The collimator of an X-ray stand moves under the patient table. A feeler round its cover must notice a knee or a table part before the cover is hit.

- It is carried by two lever switches on one horizontal axis, the datum here. Their clamps take an 8 mm rod, sit 101 mm to each side of the middle and can be set to any angle.
- Each switch is sprung to its middle with 0.2 N m and trips at 3° either way.
- The cover's foot lies 16 mm below the axis. There it is 184 mm wide and ends 292 mm from the axis. It is 90 mm high, and its walls lean inward by 9°.
- The feeler must guard both long sides and that far end, and stay clear of the cover when tripped.
- Its own weight must not come near tripping the switches, whichever way up the stand is.
- It is wiped daily; 60 are needed a year.

One bent tube in the clamps would do only part of it: a leg up from each clamp, a rail along each side and a cross rail at the far end, 44 mm above the axis. A vertical push at the cross rail of 0.4/0.292 = 1.4 N overcomes the two springs. But a knock on a long rail straight along the switches' axis turns nothing. A push straight at the cross rail has a lever of just 44 mm, and friction above 44/292 = 0.15, which cloth exceeds, jams it. A pressure-sensitive edge on the cover below the rails would not mend that: a table part at the rails' height meets them first.

No tube on these switches feels a push along their axis. So the feeler is a pressure-sensitive foam bumper with a closed skin, 85 mm wide and 30 mm thick, and its two normally closed channels are wired in the switches' place. It is stuck on both long sides and the far end, from the cover's foot up, and ends 2 mm past the axis, where the cover's near corners begin. On the leaning walls its face spans 5 to 89 mm above the foot, nearly all of the cover's 90 mm. It is ordered to trip within 10 mm, which leaves 20 mm of soft foam before the cover. What comes from above meets the pressure-sensitive edge that the cover has on its top.

The brief's two switches have nothing left to carry and would stand in the bumper's way. The collimator's designer is asked to leave them out, and the cover's designer to leave out the notches for their shafts and to drill a 5 mm hole behind the bumper for its lead.

At 0.2 g/cm³ the bumper's 2 litres of foam weigh about 0.4 kg. Whichever way up the stand is, that presses on the foam with no more than 0.4 × 9.81/(0.77 × 0.085) = 60 Pa. Soft foam needs some 2000 Pa to give by a tenth, so its own weight doesn't come near tripping it.

The cover's far corners have a radius of 32 mm at the foot. A straight strip bent round them would have to stretch to nearly twice its length on the outside, so the foam is cut to shape, corners included. A sprayed polyurethane skin closes it and wipes clean. Neither needs a mould, which suits 60 a year.

The model, in CadQuery:

```python
"""Foam bumper. y points up; the datum axis runs along z through x = 118, y = -604, and the far end lies toward -x."""

import cadquery as cq

BUMPER_W, BUMPER_T = 85, 30
COVER_Y, COVER_HALF, COVER_X, COVER_R, COVER_LEAN = -620, 92, (-174, 120), 32, 9  # the cover's foot; its long sides are straight up to x = 120

path = (
    cq.Workplane("XZ", origin=(0, COVER_Y, 0))
    .moveTo(COVER_X[1], COVER_HALF)
    .lineTo(COVER_X[0] + COVER_R, COVER_HALF)
    .tangentArcPoint((COVER_X[0], COVER_HALF - COVER_R), relative=False)
    .lineTo(COVER_X[0], COVER_R - COVER_HALF)
    .tangentArcPoint((COVER_X[0] + COVER_R, -COVER_HALF), relative=False)
    .lineTo(COVER_X[1], -COVER_HALF)
)

bumper = (
    cq.Workplane(cq.Plane(origin=(COVER_X[1], COVER_Y, COVER_HALF), xDir=(0, 0, 1), normal=(-1, 0, 0)))  # x points out from the cover, y up
    .transformed(rotate=(0, 0, COVER_LEAN))
    .rect(BUMPER_T, BUMPER_W, centered=False)
    .sweep(path)
)

result = bumper
```
